Each channel of a 12-channel air pipette has its own plunger, and a common carrier moves all twelve. Heights are from the top face of the pump block.

- Volume: 12.5 µL for 11.05 mm of travel.
- Block: a 1.9 mm bore, 18.5 mm deep. At its mouth an O-ring of 1 mm cord sits in a pocket 2.95 mm wide and 1.1 mm deep, and should be squeezed 10 to 20%. A cap 2.5 mm thick lies on the block and holds the ring in; the plunger passes through it in a hole that narrows upward from 1.6 to 1.55 mm.
- Carrier: a plate with 1.6 mm holes, its upper face at 8.31 mm in the zero position. A pocket above each hole is 2.5 mm wide and 0.63 mm high. The carrier lifts and pushes the plunger, which must be free to shift sideways.
- Travel: from 3.3 mm below zero to 11.85 mm above, without leaving the seal or touching the bore's floor.
- Seal drag: up to 1 N.
- Environment: sample vapour, and 121 °C steam for 20 minutes.
- Twelve per pipette make 24,000 a year.

Volume over travel gives an area of 1.13 mm², which is a 1.2 mm rod. In the 2.95 mm pocket it leaves 0.875 mm for the 1 mm cord, a squeeze of 12.5%.

The diameter decides the dose: 0.01 mm too much adds 1.7%, or 0.2 µL. The shank is therefore ground, then polished so that it does not wear the O-ring.

The shank is 23 mm long. At the lowest point its end stays 0.5 mm above the bore's floor, and at the highest it is still 1.7 mm below the seal's pocket.

A head 2.1 mm across and 0.6 mm high hangs the piston in the carrier. It has 0.2 mm to move each way, so the seal can centre the shank, but only 0.03 mm lengthwise, which loses 0.03 µL on reversal.

The head needs about 1.7 mm of 1.25 mm wire, which upsets easily and leaves 0.05 mm to grind off the shank's diameter. At 24,000 a year, heading wastes far less than turning from 2.1 mm bar. Stainless steel stands vapour and steam.

The part in OpenSCAD (millimetres):

```openscad
// Piston. z = 0 is the underside of its head, 8.31 mm above the pump block's top face in the zero position.

$fn = 96;

PISTON_D = 1.2;
PISTON_L = 23;
PISTON_HEAD = [2.1, 0.6];  // diameter, height
PISTON_CHAMFER = 0.2;

module piston(d, length, head, chamfer) {
    rotate_extrude()
        polygon([
            [0, -length],
            [d / 2 - chamfer, -length],
            [d / 2, -length + chamfer],
            [d / 2, 0],
            [head[0] / 2, 0],
            [head[0] / 2, head[1]],
            [0, head[1]]
        ]);
}

piston(PISTON_D, PISTON_L, PISTON_HEAD, PISTON_CHAMFER);
```
